Gas enters a drying cartridge through its lower end. This part closes that end, lets the gas in and holds the filling under spring pressure for the cartridge's life. Datum: the can's lower end, z up.

- Can: tinned soft steel tube, 29 mm outside, 0.5 mm wall.
- Filling: a woven screen, 27.6 mm across and 0.5 mm thick, lies on this part. Above it a felt fills the can up to z = 6.5, and fragile beads start there.
- The closed position must not depend on how full the can is.
- The joint to the can needn't be gas-tight, but mustn't loosen with vibration.
- Housing: 34 mm bore, with its floor at z = -3.5. Gas comes down the bore and turns in under this part.
- Open area: 28 mm² at least, spread over the face.
- Dry gas; 2,000 a year.

The cap is drawn from 0.5 mm DC01 steel and tinned. It goes over the can, with 0.1 mm of play a side. Its inside corner has a 1 mm radius, and the can's end stops in that corner. This fixes the closed position whatever the fill, and leaves just enough depth for the screen.

The outside is 30.2 mm across, so gas has 1.9 mm all round in the housing. The face stands 2.4 mm above the floor.

The skirt makes the cap 8 mm high. After filling, a groove is rolled through skirt and can together, 3.5 mm above the can's end. Only felt lies behind it there, so no beads are crushed.

Nineteen 3 mm holes, one in the centre and rings of 6 and 12, give 134 mm². They are pierced after drawing and stay clear of the corner radius, so they keep their shape.

The part in CadQuery (millimetres):

```python
"""End cap. Goes over the can's end. Origin under the perforated face"""

from math import radians, sqrt, tan
import cadquery as cq

CAN_D = 29
TIN = 0.5
CAP_H, CAP_R, CAP_HOLE, CAP_PLAY = 8, 1, 3, 0.1  # the play a side, over the can
CAP_D = CAN_D + 2 * (CAP_PLAY + TIN)
CAP_SEAT = TIN + CAP_R - sqrt(CAP_R**2 - (CAP_R - CAP_PLAY)**2)  # the can's end stops in the cap's corner, so far over its face
CRIMP_Z, CRIMP_D, CRIMP_ANGLE, CRIMP_R = 3.5, 27.2, 30, 1  # groove rolled through cap and can, round the lower felt: height, root, flanks, radius
CAP_RINGS = [(0, 1), (4.5, 6), (9, 12)]  # radius, holes


def cap_form(height):
    """The outside of the drawn cap, its face on z = 0 and its skirt up."""
    return (
        cq.Workplane("XY")
        .circle(CAP_D / 2)
        .extrude(height)
        .faces("<Z")
        .edges()
        .fillet(CAP_R + TIN)
    )


def drawn_cap(height):
    return cap_form(height).faces(">Z").shell(-TIN)


def perforated_cap(height):
    cap = drawn_cap(height)
    for radius, count in CAP_RINGS:
        holes = (
            cq.Workplane("XY")
            .polarArray(radius, 0, 360, count)
            .circle(CAP_HOLE / 2)
            .extrude(height)
        )
        cap = cap.cut(holes)
    return cap


def crimped_wall(d, bottom, top, root, crimp):
    """A thin tube between two heights, rolled in to the diameter root at the height crimp."""
    flank = (d - root) / 2 / tan(radians(CRIMP_ANGLE))
    line = [(d / 2, bottom), (d / 2, crimp - flank), (root / 2, crimp), (d / 2, crimp + flank), (d / 2, top)]
    section = (
        cq.Sketch()
        .polygon([*line, *((r - TIN, z) for r, z in reversed(line)), line[0]])
        .vertices("not (<Y or >Y)")
        .fillet(CRIMP_R)
        .reset()
    )
    return cq.Workplane("XZ").placeSketch(section).revolve(360, (0, 0, 0), (0, 1, 0))


cap = perforated_cap(CAP_R + 2 * TIN).union(
    crimped_wall(CAP_D, CAP_R + TIN, CAP_H, CRIMP_D + 2 * TIN, CAP_SEAT + CRIMP_Z)
)

result = cap
```
